A thin-walled copper cap, 50.92 mm across, forms the earthed end of a glass vacuum capacitor, and this part grips it and fixes it to an aluminium plate. With the plate's face as datum, the cap's turned seat runs 28 mm out from it. The plate has a 63 mm window and three M4 tapped holes on a 72 mm circle. The grip must hold 3 N m about the axis and pass 15 A rms, yet can't crush the soft cap or strain the glass beyond it. It is tightened after everything else, and must open again to change the capacitor. The width available is 85 mm. Yearly need: 500.

The torque asks for only 3 / 0.0255 = 118 N of friction, so the risk is squeezing too hard. I make a split collar, closed by one M4 screw, whose ears meet. The bore is 51 mm, and taking up its 0.08 mm of play closes the slit by about 0.25 mm. The slit is 0.4 mm, so the ears shut soon after the collar grips, and then bear the screw's force face to face.

The disc is 84 mm across and 3 mm thick, and the collar 19.5 mm high with a 1.5 mm wall. A 1 mm slot, 4.5 mm up, frees nearly half the collar from the stiff disc; without it, the disc would hold the collar open.

Disc, thin collar and ears differ too much for sheet or bar, so the part is investment cast in brass CC754S, with stock in the bore. It is then bored, drilled, slit with a saw and silvered for contact.

The part in FreeCAD (millimetres):

```python
"""Front flange. The collar is cut free over half its round and slit, so that its screw draws it shut."""

import math

import FreeCAD as App
import Part
from FreeCAD import Vector

M4_CLEAR = 4.5
DRIVE_CAP_D = 51
FRONT_FLANGE = (DRIVE_CAP_D, 84, 19.5, 72)
FLANGE_T, FLANGE_BEVEL, FLANGE_WALL, FLANGE_FILLET = 3, 1.5, 1.5, 1.5
BOLTS, BOLT_START = 3, 30
SLIT = 0.4  # a little more than takes up the play, so that the ears shut as the collar grips
SLOT_W, SLOT_AT, SLOT_END = 1, 4.5, 5
EAR_W, EAR_H, EAR_T, EAR_HOLE_AT, EAR_FILLET = 11, 8, 2.3, 3.65, 0.4
EAR_Y = SLIT / 2 + EAR_T


def collar_r(flange):
    return flange[0] / 2 + FLANGE_WALL


def flange_blank(flange, stock=0):
    """Disc, collar and one solid ear, with stock in the bore and on the back."""
    bore, outside, height, _ = flange
    r, rim = collar_r(flange), outside / 2

    outline = Part.makePolygon([
        Vector(r, 0, FLANGE_T + FLANGE_FILLET),
        Vector(r, 0, height),
        Vector(bore / 2 - stock, 0, height),
        Vector(bore / 2 - stock, 0, -stock),
        Vector(rim, 0, -stock),
        Vector(rim, 0, FLANGE_T - FLANGE_BEVEL),
        Vector(rim - FLANGE_BEVEL, 0, FLANGE_T),
        Vector(r + FLANGE_FILLET, 0, FLANGE_T),
    ])
    mid = FLANGE_FILLET * (1 - math.sqrt(0.5))
    corner = Part.Arc(
        Vector(r + FLANGE_FILLET, 0, FLANGE_T),
        Vector(r + mid, 0, FLANGE_T + mid),
        Vector(r, 0, FLANGE_T + FLANGE_FILLET),
    ).toShape()
    section = Part.Face(Part.Wire(outline.Edges + [corner]))
    body = section.revolve(Vector(0, 0, 0), Vector(0, 0, 1), 360)

    bottom = height - EAR_W
    ear = Part.makeCylinder(r, EAR_W, Vector(0, 0, bottom))
    ear = ear.fuse(Part.makeBox(2 * EAR_Y, r + EAR_H, EAR_W, Vector(-EAR_Y, 0, bottom))).removeSplitter()
    roots = [e for e in ear.Edges
             if abs(abs(e.CenterOfMass.x) - EAR_Y) < 1e-4
             and e.CenterOfMass.y < r
             and abs(e.BoundBox.ZLength - EAR_W) < 1e-3]
    ear = ear.Solids[0].makeFillet(EAR_FILLET, roots)
    ear = ear.cut(Part.makeCylinder(bore / 2, EAR_W, Vector(0, 0, bottom)))
    return body.fuse(ear).removeSplitter()


def bolt_places(flange):
    angles = [math.radians(BOLT_START + k * 360 / BOLTS) for k in range(BOLTS)]
    return [Vector(flange[3] / 2 * math.cos(a), flange[3] / 2 * math.sin(a), 0) for a in angles]


flange = FRONT_FLANGE

_, outside, height, _ = flange
body = flange_blank(flange)

holes = [Part.makeCylinder(M4_CLEAR / 2, height, place) for place in bolt_places(flange)]
holes.append(Part.makeCylinder(
    M4_CLEAR / 2, 4 * EAR_Y,
    Vector(-2 * EAR_Y, collar_r(flange) + EAR_HOLE_AT, height - EAR_W / 2),
    Vector(1, 0, 0),
))
for hole in holes:
    body = body.cut(hole)

body = body.cut(Part.makeBox(outside, outside, SLOT_W, Vector(-outside / 2, SLOT_END, SLOT_AT)))
body = body.cut(Part.makeBox(SLIT, outside, height, Vector(-SLIT / 2, SLOT_END, SLOT_AT)))

result = body.removeSplitter()
Part.show(result)
```
